The job is to speed up a mower's cutter drive from 3600 to 5760 rpm. Three of these gears run round one central gear, so we need 150 a year.

The central gear has 72 teeth, normal module 1.5, no profile shift, a right-hand helix of 15° and a face 15 mm wide. The shafts are 90.85 mm apart.

Your gear sits on an 11.98 mm shaft with a 4 x 4 x 16 key, against a 15 mm shoulder. From that shoulder the central gear's teeth run from 1.5 to 16.5 mm. The case's floor is at 23.5 mm, and a retaining ring has to fit behind your gear. The shafts float by 0.3 mm endways.

Full power, the engine's 6 kW shared evenly by the three, is 3.3 N m on this gear; a jammed cutter can raise it to 15.6 N m. It runs in a little synthetic oil, hot.

The speeds ask for 72:45, and 45 teeth with a left-hand helix of 15° fit the centres exactly. The pitch line runs at 377 x 0.0559 = 21 m/s, so truth matters more than hardness. The loads allow that choice: a jam gives 15.6 / 0.0349 = 447 N, only 447 / (15 x 1.5) = 20 MPa on face width times module.

I therefore use 42CrMo4 in its tempered state and hob it last. Nothing is quenched afterwards, so nothing warps.

The face is 18 mm wide and overhangs the central gear by 1.5 mm on each side, so the end float never uncovers that gear's teeth. The bore is 12 mm with a through keyway, and a lead-in at each mouth helps it on to the shaft. The web is left solid, without a boss. Its flat faces meet the shoulder on one side and the retaining ring on the other.

The model, in CadQuery:

```python
"""Output gear. Its face at z = 100.5 meets the shaft's shoulder; the brief's distances from there run toward -z."""

import math
import cadquery as cq


def sin(degrees):
    return math.sin(math.radians(degrees))


def cos(degrees):
    return math.cos(math.radians(degrees))


def tan(degrees):
    return math.tan(math.radians(degrees))


KEYS = {3: (3, 1.8, 1.4), 4: (4, 2.5, 1.8), 5: (5, 3, 2.3), 6: (6, 3.5, 2.8), 8: (7, 4, 3.3)}  # DIN 6885 A by width: height, depth in shaft, in hub
BACKLASH = 0.08
SPLIT_MODULE = 1.5
OUTPUT_TEETH = 45
HELIX = 15
GEAR_Z = (82.5, 100.5)
OUTPUT_KEY = (4, 12)  # width, bore


def gear_outline(module, teeth, z, helix, start):
    """Involute teeth cut by a hob of 20 degrees, the first at the start angle from +x."""
    pitch, pressure = module * teeth / 2 / cos(helix), math.atan(tan(20) / cos(helix))
    base, tip, root = pitch * math.cos(pressure), pitch + module, pitch - module * 1.25
    middle, step = (root + tip) / 2, 360 / teeth

    def polar(r, angle):
        return r * cos(angle), r * sin(angle)

    def flank(r, side, turn):
        roll = math.acos(base / r)
        half = (math.pi / 2 - BACKLASH / module) / teeth + math.tan(pressure) - pressure - math.tan(roll) + roll
        return polar(r, turn + side * math.degrees(half))

    outline = cq.Workplane("XY", origin=(0, 0, z)).moveTo(*flank(root, -1, start))
    for k in range(teeth):
        turn = start + k * step
        outline = (
            outline
            .threePointArc(flank(middle, -1, turn), flank(tip, -1, turn))
            .threePointArc(polar(tip, turn), flank(tip, 1, turn))
            .threePointArc(flank(middle, 1, turn), flank(root, 1, turn))
            .threePointArc(polar(root, turn + step / 2), flank(root, -1, turn + step))
        )
    return outline.close()


def gear_wheel(module, teeth, faces, bore, key, helix, lead=0.5):
    """faces: where the teeth begin and end. A positive helix is right-handed; the first tooth's middle lies on +x halfway along the width."""
    bottom, top = faces
    width, r = top - bottom, bore / 2
    twist = math.degrees(2 * width * sin(helix) / (module * teeth))
    gear = gear_outline(module, teeth, bottom, helix, -twist / 2).twistExtrude(width, twist)

    # bore with a lead-in at each mouth
    stepped_bore = (
        cq.Workplane("XZ")
        .polyline([
            (0, bottom), (r + lead, bottom), (r, bottom + lead),
            (r, top - lead), (r + lead, top), (0, top),
        ])
        .close()
        .revolve(360, (0, 0, 0), (0, 1, 0))
    )

    # DIN 6885 keyway through the hub, on +x
    keyway = cq.Workplane("XY").box(r + KEYS[key][2], key, 600, centered=(False, True, True))

    return gear.cut(stepped_bore).cut(keyway)


result = gear_wheel(SPLIT_MODULE, OUTPUT_TEETH, GEAR_Z, OUTPUT_KEY[1], OUTPUT_KEY[0], -HELIX)
```
